- Job: carries a drive wheel of an indoor robot and passes the gearmotor's torque to it.
- Datum: the gearmotor's mounting face, z = 0, on the wheel's axis.
- Gearmotor: pilot 3 mm high; 14 mm shaft ending at z = 35, with a 5 mm wide key from z = 10 to 32 standing 2 mm out of the shaft.
- Bearings: two, 25 × 42 × 9 mm, side by side from z = 7 to 25. The hub must hold their inner rings both ways.
- Bearing housing: ends at z = 27; its opening is 37 mm from z = 25 on.
- Wheel rim: seats at z = 34.5, centre bore 22 mm, five 5.5 mm holes on a 42 mm circle, web 6 mm thick.
- Loads: 175 N on the tyre at z = 26; 25 N m peak, both directions.
- 100 a year.

Torque comes in through a key and leaves through five screws, so the hub needs hard keyway flanks and good threads. Peak torque puts 25 / 0.007 = 3,570 N on the key. Over 22 × 2 mm that is 81 MPa, which C45 steel carries easily.

Every surface but the keyway and the screw holes is round, so it is turned, then broached and tapped. The 25 mm seat ends at a 29 mm shoulder at z = 25, which bears on the inner ring and passes through the housing's 37 mm opening. A circlip groove at z = 7 holds the other side. Over the keyway's corners, 2.3 mm of wall remains under that groove.

The 54 mm flange starts at z = 28.5, 1.5 mm clear of the housing, and its 6 mm thickness takes the M5 threads. A 21.96 mm spigot centres the rim, so the screws only clamp. The hub begins at z = 3.8, clear of the gearmotor's pilot.

The model, in build123d:

```python
"""Wheel hub."""

import math
from build123d import *

ADD = Mode.ADD
CUT = Mode.SUBTRACT


def ring_of(d, count, start=0):
    turns = [math.radians(start + k * 360 / count) for k in range(count)]
    return [(d / 2 * math.cos(t), d / 2 * math.sin(t)) for t in turns]


def outline(corners):
    """A sketch from corners (u, v) or (u, v, radius)."""
    with BuildSketch() as sketch:
        with BuildLine():
            Polyline(*[c[:2] for c in corners], close=True)
        make_face()
        for u, v, r in [c for c in corners if len(c) > 2 and c[2]]:
            fillet(sketch.vertices().sort_by_distance((u, v, 0))[0], r)
    return sketch.sketch


def block(x0, x1, y0, y1, z0, z1, mode=ADD):
    with Locations(((x0 + x1) / 2, (y0 + y1) / 2, (z0 + z1) / 2)):
        Box(abs(x1 - x0), abs(y1 - y0), abs(z1 - z0), mode=mode)


def rod(d, start, end, places=(Location(),), mode=ADD):
    """A cylinder along the z axis of each place."""
    with Locations(*[p * Pos(0, 0, (start + end) / 2) for p in places]):
        Cylinder(d / 2, abs(end - start), mode=mode)


def drill(places, d, depth, start=0):
    """Holes that go in against the z axis of each place."""
    rod(d, -depth, -start, places, CUT)


def turned(profile, mode=ADD):
    """Revolves corners (diameter, z) or (diameter, z, radius) about z."""
    revolve(Plane.XZ * outline([(p[0] / 2, *p[1:]) for p in profile]), Axis.Z, mode=mode)


HUB_BEARINGS = (7, 16)
HUB_SHOULDER = 25
HUB_FACE = 34.5
WHEEL_HOLES = ring_of(42, 5, 90)

clip, face = HUB_BEARINGS[0], HUB_FACE
with BuildPart() as part:  # z from the gearmotor's face; groove for DIN 471 25, keyway DIN 6885 5
    turned([(15, 3.8), (24.4, 3.8), (25, 4.1), (25, clip - 1.3), (23.9, clip - 1.3), (23.9, clip), (25, clip), (25, HUB_SHOULDER), (29, HUB_SHOULDER), (29, face - 6),
            (54, face - 6), (54, face), (21.96, face), (21.96, face + 2), (21, face + 2.5), (14, face + 2.5), (14, 4.3)])
    block(0, 9.3, -2.5, 2.5, 0, face + 2.5, CUT)
    drill([Pos(u, v, face) for u, v in WHEEL_HOLES], 5, 6)

result = part.part
```
